At each end of its stroke, the piston of a 20 mm air cylinder must land on something soft. Each cylinder has two such stops, so 4,000 are needed a year.

Heights are from the cover face that carries the stop:

- The cover has a central boss of 13.6 mm diameter, 1.0 mm high, topped by a 14.4 mm lip 0.4 mm thick. The stop must hold on to it without glue and come off by hand.
- The piston's flat face, 19.0 mm in diameter within a 0.3 mm chamfer, comes to rest at 3.0 mm. It must never strike the lip.
- A nut or a rod up to 11.6 mm across passes through the middle.
- Air enters from the barrel wall, at 20 mm diameter, and must reach the whole piston face at once.
- Each blow brings 0.1 J, with up to 410 N of steady force behind it.
- Greased air, -10 to +60 °C.

I mould the stop in NBR of 90 Shore A, which stands grease and is stiff enough for so short a travel. It is a ring 18 mm across and 3 mm high. That leaves 1 mm to the barrel all round, for air and for the rubber to spread.

The foot is 1 mm thick with a 13.6 mm hole and snaps under the lip. Above it the hole widens to 14.4 mm. The ring stands 1.6 mm over the lip. I reckon that a full blow presses it in by about 1.0 mm, with a peak near 1.3 kN: the rubber then takes 0.1 J and 410 N over 1.0 mm, 0.5 J in all. That leaves 0.6 mm between piston and lip.

Six slots, 1.2 mm wide and 0.8 mm deep, divide the top into pads and let air in under a resting piston. About 79 mm² of pad remains, so 410 N presses it with 5.2 MPa. The mould parts at the foot: foot in the lower half, ring and pads in the upper. The peak force of a blow and the behaviour at -10 °C have to be tested.

The part in OpenSCAD (millimetres):

```openscad
// Buffer.

$fn = 96;

NECK_D = 18; // the ring's outside; air passes round it to the piston
LIP_D = 14.4; // keeps the buffer by its foot
BUFFER_H = 3;
BUFFER_BORE = 13.6; // its foot, under the lip
BUFFER_FOOT = 1;
PAD_H = 0.8;
PAD_GAP = 1.2;
PADS = 6;

eps = 0.01;

module buffer() {
    difference() {
        cylinder(d = NECK_D, h = BUFFER_H);

        translate([0, 0, -eps])
            cylinder(d = BUFFER_BORE, h = BUFFER_H + 2 * eps);

        translate([0, 0, BUFFER_FOOT])
            cylinder(d = LIP_D, h = BUFFER_H - BUFFER_FOOT + eps);

        // gaps between the pads
        for (i = [0 : PADS - 1])
            rotate([0, 0, i * 360 / PADS])
                translate([LIP_D / 2, 0, BUFFER_H - PAD_H])
                    linear_extrude(PAD_H + eps)
                        square([NECK_D - BUFFER_BORE, PAD_GAP], center = true);
    }
}

buffer();
```
